Each end of a fuel cock's body is closed by a fitting that joins it to the pipe and houses a seat. Take the joint face as zero and outward as positive. The body has a 64 mm bore behind the face and four M8 x 1 tapped holes on a 61 mm square; the screws have 11.5 mm heads, and a 60 x 2 O-ring is to seal the bore. The seat, 51.65 mm across, lies from -11 to +3 mm. Its rim O-ring, standing 53.0 mm across, needs a 52 mm wall, and the ring that springs it needs a floor at +3.2 mm. Outside come a G 1 1/2 union nut and a plain nipple with a 60 degree cone, 42.7 mm across at the end face, which may lie at most 30 mm out. The passage is 38 mm. Proof pressure of 13 bar pushes with 4.2 kN. The fitting must be light and conduct static charge; 3,000 are made a year.

I gravity die cast this in A356-T6, which is light and pressure tight, then turn it from both ends and chromate it so that it conducts.

A 10 mm spigot enters the body. It carries the O-ring in a groove 1.65 mm deep from the bore wall, which squeezes the 2 mm cord by 17%. The seat's 52 mm recess is bored inside the same spigot, so one length does both jobs. Spigot and recess are cut in one chucking to keep the seat true to the body. The recess mouth opens to 53.2 mm, just wider than the rim ring.

The flange is only 4.5 mm thick. Lugs raise it to 7 mm under the screw heads, and a 72 mm boss raises it to 10 mm behind the recess. The pipe thread is 15 mm long, with a 44.4 mm relief behind it that leaves 3.2 mm of wall. The end face lies 30 mm out.

The model, in CadQuery:

```python
"""End fitting."""

import math
import cadquery as cq

BORE = 38
PLAY = 0.06  # of a running or locating fit, taken off the shaft
FLANGE, CORNER = 78, 8.5
SCREW_SQUARE = 61
STOCK, DRAFT = 1.5, 2  # of the castings
HALF_LENGTH = 31
CHAMBER_D, LEAD_IN = 64, 1.5
GLAND_LEAD_IN = 1
END_L, END_FLANGE_T = 30, 4.5
BOSS_D, BOSS_TOP, BOSS_EDGE = 72, 10, 1
LUG_W, LUG_TOP, LUG_BLEND, CLEAR_D = 14, 7, 1.5, 8.4
PIPE_D = 47.8
PIPE_L = 15
PIPE_RELIEF_D, PIPE_CHAMFER, ROOT_R = 44.4, 1.5, 2
MOUTH_D, MOUTH_ANGLE = 42.7, 30  # 60 degree cone of BS 5200, shortened by the full bore: for plain nipples, not those with an O-ring
SPIGOT_L = 10
SEAT_D = 52
SEAT_BACK = 34
SEAT_FLOAT = 0.2
GROOVE_W, GROOVE_DEPTH = 2.6, 1.65
BODY_RING_Z = -5
LEAN = math.tan(math.radians(DRAFT))
BOSS_TOP_R = BOSS_D / 2 - (BOSS_TOP - END_FLANGE_T) * LEAN
RECESS_Z = SEAT_BACK + SEAT_FLOAT - HALF_LENGTH
MOUTH_DEPTH = (MOUTH_D - BORE) / 2 / math.tan(math.radians(MOUTH_ANGLE))
LEAD_IN_SLOPE = math.tan(math.radians(30))
LEAD_IN_R = LEAD_IN * LEAD_IN_SLOPE
SCREW_R = SCREW_SQUARE / math.sqrt(2)
STUB = [(PIPE_D / 2 - PIPE_CHAMFER, END_L), (PIPE_D / 2, END_L - PIPE_CHAMFER), (PIPE_D / 2, END_L - PIPE_L),
        (PIPE_RELIEF_D / 2, END_L - PIPE_L - (PIPE_D - PIPE_RELIEF_D) / 2), (PIPE_RELIEF_D / 2, BOSS_TOP)]
MOUTH = [(MOUTH_D / 2, END_L), (BORE / 2, END_L - MOUTH_DEPTH)]
SPIGOT = [((CHAMBER_D - PLAY) / 2 - LEAD_IN_R, -SPIGOT_L), ((CHAMBER_D - PLAY) / 2, LEAD_IN - SPIGOT_L), ((CHAMBER_D - PLAY) / 2, 0)]
RECESS = [(SEAT_D / 2 + GLAND_LEAD_IN * LEAD_IN_SLOPE, -SPIGOT_L), (SEAT_D / 2, GLAND_LEAD_IN - SPIGOT_L), (SEAT_D / 2, RECESS_Z), (BORE / 2, RECESS_Z)]


def flange_outline(stock=0):
    return cq.Sketch().rect(FLANGE + 2 * stock, FLANGE + 2 * stock).vertices().chamfer(CORNER + stock / 2)


def end_flange():
    """Flange, four lugs and boss of an end fitting before the rim is milled."""
    flange = cq.Workplane("XY").placeSketch(flange_outline(2 * STOCK)).extrude(END_FLANGE_T)
    for angle in (45, -45):
        lugs = (
            cq.Workplane("XY", origin=(0, 0, END_FLANGE_T))
            .slot2D(2 * SCREW_R + LUG_W, LUG_W, angle)
            .extrude(LUG_TOP - END_FLANGE_T, taper=3 * DRAFT)
        )
        flange = flange.union(lugs)
    boss = cq.Solid.makeCone(BOSS_D / 2, BOSS_TOP_R, BOSS_TOP - END_FLANGE_T, pnt=cq.Vector(0, 0, END_FLANGE_T))
    flange = flange.union(cq.Workplane(obj=boss))
    # Feet of the lugs and boss, inside the rim
    feet = cq.selectors.BoxSelector(
        (-FLANGE / 2, -FLANGE / 2, END_FLANGE_T - 0.5),
        (FLANGE / 2, FLANGE / 2, END_FLANGE_T + 0.5),
        boundingbox=True,
    )
    return flange.edges(feet).fillet(LUG_BLEND)


end = (
    end_flange()
    .intersect(cq.Workplane("XY").placeSketch(flange_outline()).extrude(BOSS_TOP))
    .faces(">Z").edges().chamfer(BOSS_EDGE)
)

# Spigot with its O-ring groove, threaded stub, seat recess and coned mouth
turned = (
    cq.Sketch()
    .polygon([(0, -SPIGOT_L), *SPIGOT, (BOSS_D / 2 - 2 * BOSS_EDGE, 0), (BOSS_D / 2 - 2 * BOSS_EDGE, BOSS_TOP),
              *STUB[::-1], (0, END_L), (0, -SPIGOT_L)])
    .push([(CHAMBER_D / 2, BODY_RING_Z)])
    .rect(2 * GROOVE_DEPTH, GROOVE_W, mode="s")
    .reset()
    .vertices(cq.selectors.NearestToPointSelector((*STUB[-1], 0)))
    .fillet(ROOT_R)
    .reset()
)
end = end.union(cq.Workplane("XZ").placeSketch(turned).revolve(360, (0, 0, 0), (0, 1, 0)))
bore = (
    cq.Workplane("XZ")
    .polyline([(0, -SPIGOT_L), *RECESS, *MOUTH[::-1], (0, END_L)])
    .close()
    .revolve(360, (0, 0, 0), (0, 1, 0))
)
end = end.cut(bore)
screws = cq.Workplane("XY").rarray(SCREW_SQUARE, SCREW_SQUARE, 2, 2).circle(CLEAR_D / 2).extrude(BOSS_TOP)
end = end.cut(screws)

result = end
```
